The moving middle member of a two-stage vertical arm. It slides on a fixed bracket in front, and a lower arm slides on it behind.

Datum: bottom end, x = 0 on the rails' centre line, z up.

- Front and rear: one size 15 rail each, 912 long from z = 6, M4 screws every 60 mm. The first hole is 15 mm from one rail end; either end may point up.
- End plates 920 apart, on M6 screws in mid-thickness at x = -31 and 23, with another at x = 10 below.
- Right side, x = 30: a striker taking 630 N downward; M6 at z = 235 and 277, 6 mm dowels at z = 247 and 265.
- Left side, x = -38: a lock catch, M5 at z = 511.5 and 527.5.
- Bending: 350 N m fore and aft, when a stuck sprue is pulled.
- Keep it light. 200 a year.

The section stays the same over 920 mm, so I extrude it in 6063-T6, saw it and machine only the holes. It measures 68 x 20. The bar alone has a section modulus of about 4200 mm³, so 350 N m gives 83 MPa, below the alloy's yield, and the steel rails stiffen it further.

A hollow of 17 x 11 lies left of the rails and saves about 0.45 kg. The metal under the rails stays solid for M4 threads 8 mm deep. So does the right side, where the striker's M6 threads go in 16 mm and its dowels carry the shear.

The M4 holes are drilled about 11 mm deep from each face, which would meet in 20 mm. I turn the front rail end for end, so that front and rear holes lie at least 18 mm apart.

The model, in CadQuery:

```python
"""Middle stage."""

from math import radians, tan
import cadquery as cq

PITCH = {3: 0.5, 4: 0.7, 5: 0.8, 6: 1, 8: 1.25, 10: 1.5, 16: 2}
DOWEL_FITS = {4: (3.98, 4.03), 6: (5.98, 6.03), 8: (7.98, 8.03)}  # reamed for ISO 2338 pins: tight, sliding
RAIL_PITCH = 60
BLOCKS = {20: (77.5, 44, 30, 6, 36, 32), 15: (61.4, 34, 28, 5, 26, 26)}  # HGH-CA block: length, width, height over the rail's seat, thread depth, holes along, across
FOOT_T = 20
RISER_H = 45
BASE_T = 20
BASE_Z = FOOT_T + RISER_H + BASE_T
SIDE_H = 276
TOP_T = 10
STRIP_T = 6
BEAM_H = 100
BEAM_BOTTOM = BASE_Z + BASE_T + SIDE_H + TOP_T + STRIP_T
BEAM_TOP = BEAM_BOTTOM + BEAM_H
RAIL_Z = BEAM_TOP + STRIP_T
CARRIAGE_Z, CARRIAGE_T = RAIL_Z + BLOCKS[20][2], 15
DECK = CARRIAGE_Z + CARRIAGE_T
KICK_H = 120
LOCK_Z = 88
STAGE_Z, STAGE_L, STAGE_LEFT, STAGE_RIGHT, STAGE_T = 170, 920, -38, 30, 20
ARM_RAIL, ARM_RAIL_Z = (912, 15), 6
STRIKER_L = 56
RISE = 30


def row(first, pitch, count):
    return [first + pitch * k for k in range(count)]


def rail_holes(length, first):
    return row(first, RAIL_PITCH, int((length - first - 10) // RAIL_PITCH) + 1)


STRIKER_Z = 284
CATCH_Z = DECK + KICK_H / 2 + LOCK_Z + 5.5 - RISE - STAGE_Z
STAGE_HOLES = [-31, 23]
SOLE_HOLES = STAGE_HOLES + [10]
STRIKER_HOLES, STRIKER_DOWELS = ([STRIKER_Z - z, STRIKER_Z + z - STRIKER_L] for z in (7, 19))
CATCH_HOLES = [CATCH_Z + z for z in (10, 26)]


def bores(face, points, d, depth, drill_d, drill_depth):
    """Blind holes into a face, which end in the drill's point."""
    r, drill_r = d / 2, drill_d / 2
    tip = drill_depth + drill_r / tan(radians(59))
    bore = (
        cq.Workplane("XZ")
        .polyline([(0, 0), (r, 0), (r, -depth), (drill_r, -depth), (drill_r, -drill_depth), (0, -tip)])
        .close()
        .revolve(360, (0, 0), (0, 1))
        .val()
    )
    return face.pushPoints(points).eachpoint(lambda loc: bore.moved(loc), True)


def tap(face, points, m, depth):
    """Blind threads, drilled three pitches deeper."""
    pitch = PITCH[m]
    return bores(face, points, m, depth, round(m - pitch + 0.01, 1), depth + 3 * pitch)


def ream(face, points, d, depth):
    """Blind dowel holes, drilled 0.5 deeper."""
    return bores(face, points, d, depth, round(d - 0.2, 1), depth + 0.5)


front = cq.Workplane("XZ")
back = cq.Workplane("ZX", origin=(0, STAGE_T, 0))
bottom = cq.Workplane("YX", origin=(0, STAGE_T / 2, 0))
top = cq.Workplane("XY", origin=(0, STAGE_T / 2, STAGE_L))
right = cq.Workplane("YZ", origin=(STAGE_RIGHT, STAGE_T / 2, 0))
left = cq.Workplane("ZY", origin=(STAGE_LEFT, STAGE_T / 2, 0))

grooves = [c for x in (-16, 12) for c in ((x, 0), (x, 1.5), (x + 4, 1.5), (x + 4, 0))]
pocket = (
    cq.Workplane("XY")
    .center((-24 - 7) / 2, (5 + STAGE_T - 4) / 2)
    .rect(17, STAGE_T - 9)
    .extrude(STAGE_L)
    .edges("|Z")
    .fillet(2)
)

result = (
    cq.Workplane("XY")
    .polyline([(STAGE_LEFT, 0), *grooves, (STAGE_RIGHT, 0), (STAGE_RIGHT, STAGE_T), (STAGE_LEFT, STAGE_T)])
    .close()
    .extrude(STAGE_L)
    .edges("|Z")
    .edges("<X or >X")
    .fillet(1.5)
    .edges("|Z")
    .filter(lambda e: abs(e.Center().x) < 17)
    .fillet(0.5)
    .cut(pocket)
    .cut(tap(front, [(0, ARM_RAIL_Z + ARM_RAIL[0] - z) for z in rail_holes(*ARM_RAIL)], 4, 8))
    .cut(tap(back, [(ARM_RAIL_Z + z, 0) for z in rail_holes(*ARM_RAIL)], 4, 8))
    .cut(tap(bottom, [(0, x) for x in SOLE_HOLES], 6, 17))
    .cut(tap(top, [(x, 0) for x in STAGE_HOLES], 6, 17))
    .cut(tap(right, [(0, z) for z in STRIKER_HOLES], 6, 16))
    .cut(ream(right, [(0, z) for z in STRIKER_DOWELS], DOWEL_FITS[6][0], 11))
    .cut(tap(right, [(0, z) for z in (28, 52, 176, 200)], 5, 10))  # spare
    .cut(left.pushPoints([(z, 0) for z in CATCH_HOLES]).circle(5 / 2).extrude(-14))
)
```
